Lower housing of a turning camera head, indoors; 20,000 a year. Datum: turning axis and the housing's underside, front +y, mm.

- Upper housing: joins at height 25.5; 122 x 120, rear corners R44, rounded front. Four 2.9 mm screws from below at (±41, -41), (±40, 39).
- Bearing plate: lies at height 2, screwed from below at (±40, 18), (-22, -38), (8, -41.5). Its 27 mm hub passes down on the axis, a 15.2 mm pinion at (26.2, -31.3). Two motor screws end flush with its underside at (5.2, -20.8), (47.2, -20.8).
- Charging board: underside at 22.3; 2.2 mm screws at (-12.5, -50.5), (17, -50.5). Its socket, 9 x 3.2 at x 6.5, and lamp, x -6, are centred on the joint. Under the socket a tongue of the board, 12 wide, reaches into the rear wall, to y -59.1.
- Front panel: drops in from above. Flange 45 wide, back at y 55.3; face 42 wide at the joint, sides leaning in 3 degrees, down to 5.5.
- Rear label: 30 x 0.5.
- Load: 20 N and 0.8 N m, from upper housing to plate.

This is a visible shell with many fixings, so I mould it in ABS, parted at the joint. Walls are 2.3 mm and the floor 2 mm, with 1 degree of draft down from the joint.

Every wall opening runs up to the joint: the panel's notch, the socket's notch and half of the lamp's hole. The mould then needs no slides. The notch sides lean by 3 degrees, where steel shuts on steel. The 3 mm pip under the floor stands at (49.2, -41.9), so that its top lies inside the rounded bottom edge. 1 mm further out it would jut up to 0.5 mm out of that edge, and its top would catch in the mould.

Four 10.6 mm towers carry the upper housing. They are bored 7 mm from below, to 2.5 mm under the joint, so short screws reach. The front two are tied to the wall. Lips 1.8 mm high at the four corners line up the housings.

Two L-shaped guides hold the panel's flange, so it needs no screws. Posts 6.2 mm across carry the charging board. The floor has a 27.3 mm hole that centres the plate's hub and a 17 mm hole for the pinion. The label lies in a recess 0.5 mm deep at the joint.

CAD program (build123d, mm):

```python
"""Drum, the lower housing. Z = 0 is table level, 18.5 mm below its underside: heights here are the brief's plus 18.5."""

import functools
import math
from build123d import *

DRAFT, FINE_DRAFT, SHUT_OFF = 1, 0.5, 3  # the last where the mould's steel shuts on steel
INSIDE_R = 1.2
CLEAR_29 = 3.2
PILOT_22 = 1.8
BOSS_22 = 4.8
SEAT_MOUTH = 0.4
FILM = 0.5
PCB = 1.6
MOTOR_OFFSET = 10.5
MOTOR_EARS = 42
MODULE, PAN_TEETH, PINION_TEETH = 0.8, 85, 17
PINION_HOLE = 16.5
PAN_CENTRES = MODULE * (PAN_TEETH + PINION_TEETH) / 2
PINION_ANGLE = -50
PINION_AT = (PAN_CENTRES * math.cos(math.radians(PINION_ANGLE)), PAN_CENTRES * math.sin(math.radians(PINION_ANGLE)))
HUB_D = 27
DRUM_W, DRUM_L, DRUM_R, WALL = 122, 120, 44, 2.3  # full corners on the port side, nearly a half round in front
NOSE_W, NOSE_R = 34, 25  # the flat that carries the fascia
DRUM_Z = 18.5
FLOOR_Z = 20.5
SEAM_Z = 44
DECK_Z = 64
LIP_H, LIP_T, LIP_L = 1.8, 1.2, 20
CASE_SCREWS = [(side * x, y) for x, y in ((41, -41), (40, 39)) for side in (-1, 1)]
PIP_AT, PIP_D, PIP_H = (49.2, -41.9), 3, 4  # its top stays inside the rounded bottom edge, or it would catch in the mould
LABEL_W = 30
LABEL_Y = -DRUM_L / 2 + FILM
USB_X, USB_W, USB_H, CHARGE_LAMP_X = 6.5, 8.94, 3.2, -6  # USB-C receptacle shell
CHASSIS_SCREWS = [(40, 18), (-40, 18), (-22, -38), (8, -41.5)]
PAN_EARS = [(PINION_AT[0] + s * MOTOR_EARS / 2, PINION_AT[1] + MOTOR_OFFSET) for s in (-1, 1)]
PORT_Z = SEAM_Z - USB_H / 2 - PCB
PORT_SCREWS = [(-12.5, -50.5), (17, -50.5)]
PANEL_Y, PANEL_Z = 52.1, 40
FASCIA = (40, 32)
FASCIA_BELLY = 42  # its width on the seam, from which its sides lean in with the window's
FASCIA_FLANGE, FLANGE_SPAN = (45, 35), (3.2, 4.7)
ADD, CUT, KEEP = Mode.ADD, Mode.SUBTRACT, Mode.INTERSECT
WAY = {"X": Vector(1, 0, 0), "Y": Vector(0, 1, 0), "Z": Vector(0, 0, 1)}


def rise(length, angle):
    return length * math.tan(math.radians(angle))


def both(half):
    return (-half, half)


def across(axis, at):
    """The sketch plane square to an axis: (y, z) across X, (x, z) across Y, (x, y) across Z."""
    return {"X": Plane.YZ.offset(at), "Y": Plane.XZ.offset(-at), "Z": Plane.XY.offset(at)}[axis]


def outline(points):
    """A polygon; a third number rounds that corner."""
    if sum(a[0] * b[1] - b[0] * a[1] for a, b in zip(points, [*points[1:], points[0]])) < 0:
        points = points[::-1]
    with BuildSketch() as sketch:
        with BuildLine():
            Polyline(*[p[:2] for p in points], close=True)
        make_face()
        for radius in {p[2] for p in points if len(p) > 2 and p[2]}:
            corners = [Vector(*p[:2]) for p in points if p[2:] == (radius,)]
            fillet([v for v in sketch.vertices() if any((Vector(v) - c).length < 1e-6 for c in corners)], radius)
    return sketch.sketch


def mirrored(half):
    """The whole outline from its right half."""
    return [*half, *[(-p[0], *p[1:]) for p in reversed(half)]]


def prism(axis, points, start, end, draft=0, mode=ADD):
    """An outline extruded along an axis; it narrows from start by the draft."""
    extrude(across(axis, start) * outline(points), abs(end - start), WAY[axis] * math.copysign(1, end - start), taper=draft, mode=mode)


def slab(axis, u, v, start, end, radius=0, draft=0, mode=ADD):
    prism(axis, [(u[0], v[0], radius), (u[1], v[0], radius), (u[1], v[1], radius), (u[0], v[1], radius)], start, end, draft, mode)


def rod(axis, d, start, end, at=((0, 0),), draft=0, mode=ADD):
    """Round bosses or holes along an axis, d across at start."""
    length, base = abs(end - start), (Align.CENTER, Align.CENTER, Align.MIN)
    with Locations(*[Plane(across(axis, start).from_local_coords(p), z_dir=WAY[axis] * (end - start)) for p in at]):
        if draft:
            Cone(d / 2, d / 2 - rise(length, draft), length, align=base, mode=mode)
        else:
            Cylinder(d / 2, length, align=base, mode=mode)


def hole(axis, d, start, end, at=((0, 0),), draft=0):
    rod(axis, d, start, end, at, draft, CUT)


def mouth(axis, d, start, way, at=((0, 0),), size=SEAT_MOUTH):
    """The lead-in chamfer of a hole that runs from start the given way."""
    hole(axis, d + 2 * size, start, start + way * (size + 0.2), at, 45)


def pilot(axis, d, start, end, at):
    """Cored holes for thread-forming screws, with draft and a lead-in."""
    hole(axis, d + 0.05, start, end, at, FINE_DRAFT)
    mouth(axis, d + 0.05, start, math.copysign(1, end - start), at, 0.3)


def about(centre, size):
    return (centre - size / 2, centre + size / 2)


def drum_plan(inset):
    """The drum from above: flat sides, full rear corners, and a front of two tangent arcs."""
    side, end, nose = DRUM_W / 2, DRUM_L / 2, Vector(NOSE_W / 2, DRUM_L / 2 - NOSE_R)
    sweep_r = ((side - nose.X) ** 2 + nose.Y ** 2 - NOSE_R ** 2) / (2 * (side - nose.X - NOSE_R))
    meet = nose + (nose - Vector(side - sweep_r, 0)).normalized() * (NOSE_R - inset)
    right = [(side - DRUM_R, inset - end), (side - inset, DRUM_R - end), (side - inset, 0), (meet.X, meet.Y), (nose.X, end - inset)]
    corners, radii = mirrored(right), [DRUM_R, None, sweep_r, NOSE_R, None, NOSE_R, sweep_r, None, DRUM_R, None]
    with BuildSketch() as plan:
        with BuildLine():
            for start, stop, radius in zip(corners, corners[1:] + corners[:1], radii):
                if radius:
                    RadiusArc(start, stop, inset - radius)
                else:
                    Line(start, stop)
        make_face()
    return plan.sketch


@functools.cache
def hull(inset, end, draft=DRAFT):
    """The drum's plan, extruded up or down from the seam."""
    plan = Pos(0, 0, SEAM_Z) * drum_plan(inset)
    with BuildPart() as solid:
        extrude(plan, abs(end - SEAM_Z), (0, 0, end - SEAM_Z), taper=draft)
    return solid.part


def lip(play):
    """The locating lips at the drum's four corners, or with play the deck's rebates for them"""
    with BuildPart() as ring:
        add(hull(WALL - LIP_T - play, SEAM_Z + LIP_H + 2 * play, 0))
        add(hull(WALL + 5 * play, DECK_Z, 0), mode=CUT)
        with BuildSketch(Plane.XY.offset(SEAM_Z)):
            with PolarLocations(DRUM_W / 2, 4, 45):
                Rectangle(DRUM_R, LIP_L + 4 * play)
        extrude(amount=2 * LIP_H, mode=KEEP)
    return ring.part


def label_recess(end):
    half = LABEL_W / 2 + 0.2
    slab("Z", both(half), (-DRUM_L, LABEL_Y), SEAM_Z, end, draft=-FINE_DRAFT, mode=CUT)


def wall_notches(way):
    """Openings for fascia, charge lamp and USB-C socket, from the seam up (1) or down (-1)."""
    port_wall, (wide, end) = about(-DRUM_L / 2 + 1, 4), (USB_W + 0.8, SEAM_Z + USB_H / 2 + 0.3) if way > 0 else (13, PORT_Z - 0.1)
    with BuildPart() as notches:
        slab("Z", both(FASCIA_BELLY / 2 + 0.25), about(DRUM_L / 2 - 0.5, 8), SEAM_Z, PANEL_Z + way * (FASCIA[1] / 2 + 0.2), draft=SHUT_OFF)
        slab("Z", about(USB_X, wide), port_wall, SEAM_Z, end, draft=SHUT_OFF)
        rod("Y", 2, *port_wall, [(CHARGE_LAMP_X, SEAM_Z)])
    return notches.part


WALL_TIES = [Location((x + math.copysign(2.4, x), y + 2), math.copysign(40, x)) for x, y in CASE_SCREWS[2:]]


@functools.cache
def make_drum():
    root, guide = FLOOR_Z - 0.5, PANEL_Y + FLANGE_SPAN[0] - 0.1
    with BuildPart() as drum:
        add(hull(0, DRUM_Z))
        fillet(drum.edges().group_by(Axis.Z)[0], 1.2)
        with BuildPart(mode=CUT) as room:
            add(hull(WALL, FLOOR_Z))
            fillet(room.edges().group_by(Axis.Z)[0], INSIDE_R)
        add(lip(0))
        rod("Z", PIP_D, DRUM_Z + 0.5, DRUM_Z - PIP_H, [PIP_AT], 3)
        rod("Z", 10.6, root, SEAM_Z, CASE_SCREWS, DRAFT)  # screw towers
        with BuildSketch(Plane.XY.offset(root)):  # the front towers join the wall
            with Locations(*WALL_TIES):
                Rectangle(3.6, 7.4)
        extrude(amount=SEAM_Z - root, taper=FINE_DRAFT)
        hole("Z", 7, DRUM_Z, SEAM_Z - 2.5, CASE_SCREWS, DRAFT)
        hole("Z", CLEAR_29, SEAM_Z - 2.5, SEAM_Z, CASE_SCREWS)
        rod("Z", BOSS_22 + 1.4, root, PORT_Z, PORT_SCREWS, FINE_DRAFT)
        pilot("Z", PILOT_22, PORT_Z, PORT_Z - 6.5, PORT_SCREWS)
        hole("Z", 2.8, DRUM_Z, PORT_Z - 8.5, PORT_SCREWS, DRAFT)
        for side in (-1, 1):  # guides for the fascia
            edge = FASCIA_FLANGE[0] / 2 + 0.15
            prism("Z", [(side * x, y) for x, y in ((edge - 2.5, guide - 1.9), (edge + 1.9, guide - 1.9), (edge + 1.9, guide + 2.9), (edge, guide + 2.9), (edge, guide), (edge - 2.5, guide))],
                  root, SEAM_Z - 1, FINE_DRAFT)
        label_recess(DRUM_Z)
        add(wall_notches(-1), mode=CUT)
        hole("Z", HUB_D + 0.3, DRUM_Z, FLOOR_Z)
        mouth("Z", HUB_D + 0.3, FLOOR_Z, -1)
        hole("Z", PINION_HOLE + 0.5, DRUM_Z, FLOOR_Z, [PINION_AT])
        hole("Z", 4.4, FLOOR_Z, FLOOR_Z - 0.7, PAN_EARS, DRAFT)  # clears the tips of the motor's screws
        hole("Z", CLEAR_29, DRUM_Z, FLOOR_Z, CHASSIS_SCREWS)
    return drum.part


result = make_drum()
```
